The back of our cardboard robot has a lift-out panel, and it needs something to locate it sideways and at the top.

Take the top of the body's floor, on the centre line, as datum. The body is 90 mm wide inside and its ceiling is at 93 mm. The rear frame has a window 80 mm wide, from 4 to 87.5 mm up. Your part is glued to the inside of that frame.

The panel is 1.5 mm thick and 79.2 mm wide, and its top edge is at 87.1 mm. It must lie wholly inside your part's thickness. Another piece glued on behind yours stops it from going further in. Below the window the panel has a tongue, 60 mm wide at its foot, which stands on the floor behind the sill and swings in from the rear. Only finger pushes act on it. 50 a year.

The panel is 1.5 mm thick, so a single ply of 1.5 mm board gives exactly the depth it needs. I cut it by laser from the same E-flute sheet as the body.

The shape is a frame without a bottom bar. A bar there would stand where the panel's tongue goes down to the floor. The opening is 80 mm wide and reaches 87.5 mm up, flush with the window, which leaves the panel 0.4 mm at each side and at the top.

Outside it measures 89.2 x 92.6 mm. That is 0.4 mm clear of walls and ceiling, so it can be glued to the frame before the frame goes on the body. The legs come out 4.6 mm wide and the top bar 5.1 mm. Such legs are limp by themselves, but they are glued to the frame along their length. Keeping them joined at the top sets their spacing without measuring.

CAD program (CadQuery, mm):

```python
"""Panel seat."""

import cadquery as cq

BOARD = 1.5  # kraft E-flute board; the flutes between its two liners are drawn solid
BODY_W = 93
BODY_H = 96
WINDOW_W, BORDER = 80, 5.5
WALL_H = BODY_H - BOARD
INSIDE_W = BODY_W - 2 * BOARD
WINDOW_H = WALL_H - 2 * BORDER
PANEL_PLAY = 0.4
SILL, DOOR_FRAME_W, DOOR_FRAME_H = BORDER - BOARD, INSIDE_W - 2 * PANEL_PLAY, WALL_H - BOARD - PANEL_PLAY
FRONT = (True, False, False)
ledge = 0

frame = (
    cq.Workplane("XY")
    .box(DOOR_FRAME_W, DOOR_FRAME_H, BOARD, centered=FRONT)
    .cut(
        cq.Workplane("XY")
        .box(WINDOW_W - 2 * ledge, SILL + WINDOW_H - ledge, BOARD, centered=FRONT)
    )
)

result = frame
```
